Carries torque from a gear motor to the wheel of a driverless vehicle. The wheel runs on bearings of its own, so no wheel load passes through this part. Depths are measured inward from the wheel hub's outer face.

- Hub: 75 mm bore, free for the first 8 mm, and six M8 threads on a 94 mm circle.
- Motor shaft: 20 mm, its tip at 30 mm depth. Its 6 mm key lies between 33 and 58 mm and stands 2.5 mm above the shaft.
- A fixed tube with a 36 mm bore surrounds the shaft from 8 mm depth on.
- Torque: 64 N m rated, 130 N m peak, both ways.
- It must come off from outside with hand tools, to change a tyre. There is 74 mm of room outward from the hub's face, to the edge of the vehicle's floor, and 70 mm depth inward.
- 200 a year.

The key is the hard spot. At 130 N m it pushes with 13 kN on 25 x 2.5 mm, or 208 MPa, which calls for C45 rather than mild steel.

A 34 mm stub reaches 61 mm in over the shaft. It clears the fixed tube by 1 mm all round and leaves 4.2 mm of wall over the keyway. The 20 mm bore is 35 mm long. Beyond it the bore opens to 27 mm, so that the broach for the keyway, which reaches 12.8 mm from the axis, runs out free.

The flange is 112 mm across and 10 mm thick, with six 9 mm holes for the hub's threads. A 4 mm deep pilot of 74.94 mm centres it in the hub, and stops short of the fixed tube. Stub and flange are 71 mm long together, so the part draws straight out of the hub with 3 mm to spare before the floor's edge, and is then lifted out. Everything round is turned in two chuckings, then the keyway is broached and the holes drilled.

CAD program (CadQuery, mm):

```python
"""Drive flange."""

import cadquery as cq

SHAFT_D = 20
KEY_W = 6
KEYWAY_R = 12.8
WHEEL_BEARING = (45, 75, 16)
HUB_PCD = 94
FLANGE_D, FLANGE_T, FLANGE_BORE, STUB_D, STUB_L, KEYED_L = 112, 10, 27, 34, 61, 35
CLEAR = {3: 3.4, 4: 4.5, 5: 5.5, 6: 6.6, 8: 9, 10: 11, 12: 13.5}


def turned(*points):
    """Half the section of a round piece, from (diameter, z) corners."""
    return cq.Workplane("XZ").polyline([(d / 2, z) for d, z in points]).close()


pilot = WHEEL_BEARING[1] - 0.06
flange = turned(
    (SHAFT_D + 1.6, -STUB_L), (STUB_D - 2, -STUB_L), (STUB_D, 1 - STUB_L), (STUB_D, -4),
    (pilot - 1.6, -4), (pilot, -3.2), (pilot, 0), (FLANGE_D - 1, 0), (FLANGE_D, 0.5),
    (FLANGE_D, FLANGE_T - 1), (FLANGE_D - 2, FLANGE_T), (FLANGE_BORE, FLANGE_T),
    (FLANGE_BORE, KEYED_L - STUB_L), (SHAFT_D, KEYED_L - STUB_L), (SHAFT_D, 0.8 - STUB_L),
).revolve(360, (0, 0), (0, 1))

keyway = (
    cq.Workplane("XY", origin=(0, 0, -STUB_L))
    .center(KEYWAY_R / 2, 0)
    .rect(KEYWAY_R, KEY_W)  # DIN 6885, 6 x 6 on a 20 shaft
    .extrude(KEYED_L)
)
bolt_holes = (
    cq.Workplane("XY")
    .polarArray(HUB_PCD / 2, 0, 360, 6)
    .circle(CLEAR[8] / 2)
    .extrude(FLANGE_T)
)

result = flange.cut(keyway).cut(bolt_holes)
```
